On a spraying drone the battery socket hangs from a circuit board and reaches down through a window in the body's floor. Something must keep spray from coming up round it.

- Gap between the board's underside and the floor: 7 mm.
- Window: 17 x 35 mm, corners 4 mm.
- Socket, centred in it: 14 x 31 mm, with two corners bevelled at one end.
- Two screw bosses, 7 mm across, stand on the floor 26 mm either side of the centre, along the window's length.
- The board is lowered onto the floor with the socket and seal already in place, and may be lifted again for repair.
- It must not push hard enough to bow the board.
- 500 a year.

A soft ring squeezed between board and floor does this without adhesive, and comes away with the board. I cut it from 10 mm closed-cell foam, which the 7 mm gap squeezes by 30%. That closes the joint, yet foam presses too lightly to bow the board. Open-cell foam would soak.

The outside is 25 x 43 mm, which laps 4 mm onto the floor all round the window. Lengthwise that is about the limit, since it leaves 1 mm to each screw boss. The hole follows the socket's bevelled outline, 0.3 mm smaller on every side, so the foam grips it and stays put while the board is lowered.

It is a flat outline and a few hundred are needed each year, so it is cut straight from sheet with no tool to pay for.

The part in CadQuery (millimetres):

```python
"""Inlet seal."""

import cadquery as cq

INLET_WINDOW = (17, 35)
INLET_SEAL = 10  # foam, squeezed by 30% between the board and the floor

# An outline 0.5 mm larger all round than the socket: moved inward by 0.5 it gives the socket itself.
INLET_PLAN = [(7.5, -16), (7.5, 11), (3, 16), (-3, 16), (-7.5, 11), (-7.5, -16)]

opening = (
    cq.Workplane("XY")
    .polyline(INLET_PLAN)
    .close()
    .offset2D(-0.8, "intersection")
    .extrude(INLET_SEAL)
)

seal = (
    cq.Workplane("XY")
    .rect(INLET_WINDOW[0] + 8, INLET_WINDOW[1] + 8)
    .extrude(INLET_SEAL)
    .edges("|Z")
    .fillet(8)
    .cut(opening)
)

result = seal
```
